Each hand lever of a hydraulic toy swings between two cheeks, which also hold its master cylinder and squeeze its friction brake. This is the right one. Datum: the lever's axle, on the lane's mid-plane.

- Lever hub 12 mm wide, bore 6.5 mm. A rubber washer, 16 mm across and 1 mm thick, lies between hub and this cheek.
- Left cheek: its brake face is 9.2 mm left of the mid-plane. Behind that it has a 6 mm axle socket 3.8 mm deep, and a 2.6 × 8 mm tapping screw on the same axis. On the cylinder eye's axis it has a 5.9 mm socket, 9.4 mm deep, whose mouth is 6.5 mm left of the mid-plane.
- Cylinder eye: 12.4 mm wide, 6.2 mm hole, 82 mm forward and 0.5 mm down.
- Floor: 9 mm below the axle, 1.8 mm thick. A slot 6 × 3 mm starts 9.6 mm to the right, level with the axle; a 2.6 × 8 mm tapping screw comes up 56 mm forward, 13 mm to the right.
- Loads: cylinder thrust up to 100 N, brake spring 42 N.
- Room: 18.5 mm to the right; 99 mm forward, 21 mm back.
- 200,000 a year.

At 200,000 a year, the axle and the cylinder's peg should come with the cheek and not as loose pins. So it is one ABS moulding: a shell with a 1.6 mm wall, open toward the lever, with both shafts standing out of it.

The brake face is a round boss that ends 7 mm from the mid-plane, just where the 1 mm washer lies on the hub. The axle tapers from 6.25 mm and reaches into the left cheek's socket. A pilot in its tip takes the screw that draws the two cheeks shut against the spring.

The peg is 6 mm thick and also reaches into the other cheek, so it is held at both ends. With 100 N spread over its 13 mm span, the bending stress is about 8 MPa. Both shafts are cored from the outside to keep them from sinking.

A tab drops through the floor's slot and fixes the position; one boss takes the floor screw.

CAD program (build123d, mm):

```python
"""Lever cheek right. X to the rear, Y up, Z to the right as seen from the front; the axle is at (160, 15), the lane's mid-plane at z = 0."""

from math import asin, atan2, cos, dist, pi, radians, sin, tan
from build123d import *

DRAFT, SLIGHT = 1, 0.6  # degrees: walls; holes, ribs and bosses
WALL = 1.6
BASE_WALL = 1.8
SCREW_L = 8
PILOT_D = 2
CLEAR_D = 2.9
SEAT = 3
PIN_D = 4
EYE_D = 7.4
PLAY = 0.1
TAB_L = 6
TAB_T = 3
MASTER_PEG = 6
TAIL_HALF = 6.2
FLOOR = 6
LEVER_AT, MASTER_AT = (160, 15), (78, 14.5)
LEVER_HALF = 6
AXLE_D = 6
CHEEK_IN, CHEEK_OUT, CHEEK_SCREW_X, CHEEK_SCREW_Y = 9.6, 17.5, 13, (104, 173)
CHEEK_TAB_Y, AXLE_SPIGOT, PEG_SPIGOT = (160, 88), 3.8, 5
CHEEK_SIDE = [(68, FLOOR, 2), (180, FLOOR, 2), (180, 39, 12), (146, 43, 26), (124, 22, 20), (68, 22, 4)]
BRAKE_D = 16
BRAKE_T = 1
SHOE_T = 1.8
SHOE_GAP = 0.4
BRAKE_FACE_RIGHT, BRAKE_FACE_LEFT = LEVER_HALF + BRAKE_T, LEVER_HALF + SHOE_GAP + SHOE_T + BRAKE_T
BRAKE_SEAT = BRAKE_FACE_LEFT + AXLE_SPIGOT + BASE_WALL


def bends(belt):
    """The direction in which the belt reaches each circle, and the angle through which it turns there."""
    ways = [atan2(b[1] - a[1], b[0] - a[0]) - asin((b[2] - a[2]) / dist(a[:2], b[:2])) for a, b in zip(belt[-1:] + belt, belt)]
    turns = [(out - way + pi) % (2 * pi) - pi for way, out in zip(ways, ways[1:] + ways[:1])]
    return [(way, turn + 2 * pi * (circle[2] > 0 and turn < -1e-9)) for way, turn, circle in zip(ways, turns, belt)]


def with_radius(circle, bend, radius):
    (x, y, r), (way, turn) = circle, bend
    move = 0 if radius == r else (r - radius) / cos(turn / 2)
    return x + move * sin(way + turn / 2), y - move * cos(way + turn / 2), radius


def rounded(corners):
    """The belt of a polygon whose corners (x, y, r) are rounded."""
    sharp = [(x, y, 0) for x, y, _ in corners]
    return [with_radius(point, bend, corner[2] * (1 if bend[1] > 0 else -1)) for point, bend, corner in zip(sharp, bends(sharp), corners)]


def oblong(x0, x1, y0, y1, r=0):
    return rounded([(x0, y0, r), (x1, y0, r), (x1, y1, r), (x0, y1, r)])


def offset(belt, inset, least=0):
    """The belt moved inward. Sharp corners stay sharp, and no outside corner gets a radius under least."""
    out = []
    for (x, y, r), bend in zip(belt, bends(belt)):
        radius = max(r - inset, least, 0.1) if r > 0 else min(r - inset, -0.1) if r < 0 else least * (bend[1] > 0)
        out.append(with_radius((x, y, r - inset), bend, radius))
    return out


def wire(belt, z):
    def on(circle, way):
        return Vector(circle[0] + circle[2] * sin(way), circle[1] - circle[2] * cos(way), z)

    edges = []
    for last, circle, (way, turn) in zip(belt[-1:] + belt, belt, bends(belt)):
        edges.append(Edge.make_line(on(last, way), on(circle, way)))
        if circle[2]:
            edges.append(Edge.make_three_point_arc(on(circle, way), on(circle, way + turn / 2), on(circle, way + turn)))
    return Wire(edges)


def prism(belt, z0, z1, inset=0, edge=0, draft=DRAFT):
    """The outline at z0, extruded to z1 with draft (a negative draft widens), the far edge rounded."""
    lean = abs(z1 - z0) * tan(radians(draft))
    if inset or edge:
        belt = offset(belt, inset, edge + lean + 0.3 if edge else 0)
    solid = Solid.make_loft([wire(belt, z0), wire(offset(belt, lean), z1)], ruled=True)
    return solid.fillet(edge, solid.faces().sort_by(Axis.Z)[-1 if z1 > z0 else 0].edges()) if edge else solid


def turned(profile, axis=Axis.Z):
    """A profile of (radius, position along the axis), revolved."""
    across = Vector(0, 1, 0) if axis == Axis.X else Vector(1, 0, 0)
    return Solid.revolve(Face(Wire.make_polygon([axis.direction * h + across * r for r, h in profile])), 360, axis)


def post(at, d, z0, z1, draft=DRAFT, edge=0):
    """A round boss or hole, d across at z0."""
    solid = turned([(0, z0), (d / 2, z0), (d / 2 - abs(z1 - z0) * tan(radians(draft)), z1), (0, z1)])
    if edge:
        solid = solid.fillet(edge, solid.faces().sort_by(Axis.Z)[-1 if z1 > z0 else 0].edges())
    return solid.translate((at[0], at[1], 0))


def bore(start, end, d):
    way = Vector(end) - Vector(start)
    return Solid.make_cylinder(d / 2, way.length, Plane(start, z_dir=way))


def put(*solids):
    for solid in solids:
        add(solid)


def cut(*solids):
    for solid in solids:
        add(solid, mode=Mode.SUBTRACT)


def pilot(at, z0, z1):
    return post(at, PILOT_D + 0.08, z0, z1, SLIGHT)


def eye_boss(at, face, height, peg, d=PIN_D, spigot=1.8):
    """An eye swings between two of these: one carries the peg, the other a socket that fits its tapered tip."""
    put(post(at, max(EYE_D, d + 2.6), face, height - 0.8, -SLIGHT))
    if peg:
        put(post(at, d + 0.05, face, -face - spigot, SLIGHT, 0.6))
        cut(post(at, max(EYE_D - 3, d - 0.4), face + WALL, height + 5, -SLIGHT))
        if d > PIN_D:
            cut(post(at, d - 2 * WALL, face + WALL, -face / 2, SLIGHT))
    else:
        cut(post(at, d + 0.05 + PLAY - 4 * face * tan(radians(SLIGHT)), face, height - WALL, SLIGHT))


def floor_tab(x, floor, z):
    """Reaches down through the floor on which a half shell stands."""
    return prism(oblong(x - TAB_L / 2, x + TAB_L / 2, floor - BASE_WALL, floor + 1.2, 0.8), z, z + TAB_T, draft=SLIGHT)


def floor_boss(x, floor, z, outer):
    """Takes a screw that comes up through the floor on which a half shell stands."""
    put(prism(oblong(x - 2.8, x + 2.8, floor + 0.8, floor + 9, 1), z - 2.8, outer - 1.2, draft=-SLIGHT))
    cut(bore((x, floor - 1, z), (x, floor + 7.5, z), PILOT_D))


tapped = True

face, side = BRAKE_FACE_RIGHT if tapped else BRAKE_FACE_LEFT, rounded(CHEEK_SIDE)
axle_end = -BRAKE_FACE_LEFT - AXLE_SPIGOT
with BuildPart() as cheek:
    put(prism(side, CHEEK_IN, CHEEK_OUT, edge=2))
    put(prism(rounded([(134, 14, 2), (174, 14, 2), (174, 34, 7), (149, 37, 16), (134, 23, 2)]), CHEEK_OUT - 1, CHEEK_OUT + 0.7, draft=20))
    cut(prism(side, CHEEK_IN - 1, CHEEK_OUT - WALL, WALL, 0.5))
    # Brake face, axle, peg, tab and screws. Axle and peg find their sockets before the spring is touched, and the screw draws the cheeks shut
    put(post(LEVER_AT, BRAKE_D + 0.6, face, CHEEK_OUT - 1, -DRAFT), floor_tab(CHEEK_TAB_Y[not tapped], FLOOR, CHEEK_IN))
    if tapped:
        cut(post(LEVER_AT, BRAKE_D - 3, face + SEAT, CHEEK_OUT + 2, -DRAFT))
        put(post(LEVER_AT, AXLE_D + 0.25, face + 1, axle_end, SLIGHT, 0.6))
        cut(pilot(LEVER_AT, axle_end, axle_end + SCREW_L), post(LEVER_AT, 3, face + SEAT, -3, SLIGHT))
    else:
        cut(post(LEVER_AT, BRAKE_D - 3, face + 2, CHEEK_OUT + 2, -DRAFT))
        put(post(LEVER_AT, AXLE_D + 3, face + 1, BRAKE_SEAT))
        cut(post(LEVER_AT, AXLE_D, face, face + AXLE_SPIGOT, SLIGHT), post(LEVER_AT, CLEAR_D, face, CHEEK_OUT, 0))
    eye_boss(MASTER_AT, TAIL_HALF + 0.3, CHEEK_OUT, tapped, MASTER_PEG, PEG_SPIGOT)
    floor_boss(CHEEK_SCREW_Y[not tapped], FLOOR, CHEEK_SCREW_X, CHEEK_OUT)
    if not tapped:
        mirror(about=Plane.XY, mode=Mode.REPLACE)

result = cheek.part
```
